A drone's parachute lies packed in an open tub. We need its cover: it keeps rain and wind out for years, then comes off at once when a gas bag swells underneath.

Datum: the front of the tub's rim on the centreline, y rearward, z up from the rim's top edge. The rim's outside runs, on each side, through corners at (33.6, 0), (64.5, 12.4), (64.5, 89.2) and (29.2, 123.5), rounded at 28, 16, 34 and 68 mm. Each flank has two barbs, 10 mm wide, at y 34 and y 64. They stand 0.9 mm proud, are highest 3.2 mm below the edge, and slope at 45° underneath.

The packed canopy domes 9 mm above the edge in the middle and 5 mm at front and rear. Wind suction is about 5 N. One per aircraft, 100 a year.

The cover must snap on, hold against a light pull and let go under a strong one, with no hinge or screw to jam. Sintered PA12 is tough enough to flex over the barbs, and 100 a year don't justify a mould for a domed part with inside pockets.

A skirt reaches 6 mm down over the rim with 0.2 mm of clearance, so rain runs off outside the joint. Its wall is 1.8 mm. Four pockets, 11 mm wide, take the barbs. The skirt has to spread 0.7 mm a side to pass them, and their 45° undersides turn an upward push into that spreading. The release force, and the hold against 5 N of suction, are to be tested.

The top is domed to follow the canopy, with about 0.1 mm to spare. It is 1.8 mm thick at the sides and 3.6 mm in a 70 mm wide band along the middle, which stiffens it where the bag pushes. A low bead edges the band.

The model, in CadQuery:

```python
"""Pod lid. The brief's datum, the front of the tub's rim at its top edge, lies at (0, -2, 3) here."""

import math
import cadquery as cq

SEAM = 0.2
POD_OUTLINE = [(34, -4, 30), (66.5, 9, 18), (66.5, 88, 36), (30, 123.5, 70)]
POD_RIM_Z = -3
LID_BAND = 35


def both_sides(half):
    """A whole outline from its +x half."""
    return [*half, *((-p[0], *p[1:]) for p in reversed(half) if p[0])]


def outline(corners, z):
    """A closed wire at height z from corners (x, y, radius)."""
    runs = []
    for before, here, after in zip(corners[-1:] + corners[:-1], corners, corners[1:] + corners[:1]):
        p, r = cq.Vector(*here[:2]), here[2]
        a, b = (cq.Vector(*before[:2]) - p).normalized(), (cq.Vector(*after[:2]) - p).normalized()
        half = a.getAngle(b) / 2
        runs.append((
            p + a * (r / math.tan(half)),
            p + (a + b).normalized() * (r / math.sin(half) - r),
            p + b * (r / math.tan(half)),
        ))
    path = cq.Workplane("XY", origin=(0, 0, z)).moveTo(runs[-1][2].x, runs[-1][2].y)
    for start, middle, end in runs:
        path = path.lineTo(start.x, start.y).threePointArc((middle.x, middle.y), (end.x, end.y))
    return path.close().val()


CATCHES = [(way, y) for way in (1, -1) for y in (32, 62)]
TUB_INSET = 2


def pod_section(half, z, inset=0):
    wire = outline(both_sides(half), z)
    return wire.offset2D(-inset)[0] if inset else wire


def loft(*sections):
    return cq.Workplane(obj=cq.Solid.makeLoft(list(sections), True))


def lid_top(drop, x0=-80, x1=80):
    """All under the lid's dome, from x0 to x1."""
    fan = (
        cq.Workplane("YZ")
        .moveTo(-12, 9.5 - drop)
        .threePointArc((60, 15.7 - drop), (132, 9.5 - drop))
        .lineTo(132, -60)
        .lineTo(-12, -60)
        .close()
        .revolve(30, (0, -330), (1, -330))
        .rotate((0, 0, -330), (0, 1, -330), -15)
    )
    sides = (
        cq.Workplane("XZ", origin=(0, -20, 0))
        .polyline([(x0 - 6, -50), (x1 + 6, -50), (x1 - 0.5, 20), (x0 + 0.5, 20)])
        .close()
        .extrude(-160)
    )
    return fan.intersect(sides)


wall = POD_OUTLINE[1][0] - TUB_INSET

# band, with a bead along each edge
top = (
    lid_top(1.8)
    .union(lid_top(0, -LID_BAND, LID_BAND))
    .union(lid_top(-0.6, LID_BAND - 2, LID_BAND + 0.5))
    .union(lid_top(-0.6, -LID_BAND - 0.5, 2 - LID_BAND))
)
lid = loft(
    pod_section(POD_OUTLINE, POD_RIM_Z),
    pod_section(POD_OUTLINE, POD_RIM_Z + 6),
    pod_section(POD_OUTLINE, POD_RIM_Z + 7.5, 1.5),
    pod_section(POD_OUTLINE, 18, 7),
).intersect(top)

hollow = (
    loft(
        pod_section(POD_OUTLINE, POD_RIM_Z - 1, TUB_INSET - SEAM),
        pod_section(POD_OUTLINE, POD_RIM_Z + 6, TUB_INSET - SEAM),
    )
    .union(loft(
        pod_section(POD_OUTLINE, POD_RIM_Z + 6, TUB_INSET + 1.5),
        pod_section(POD_OUTLINE, 16, 9),
    ))
    .intersect(lid_top(3.6))
)

catches = (
    cq.Workplane("XY", origin=(0, 0, POD_RIM_Z + 2.1))
    .pushPoints([(way * (wall + 0.5), y) for way, y in CATCHES])
    .rect(1, 11)
    .extrude(3.5)
)

result = lid.cut(hollow).cut(catches)
```
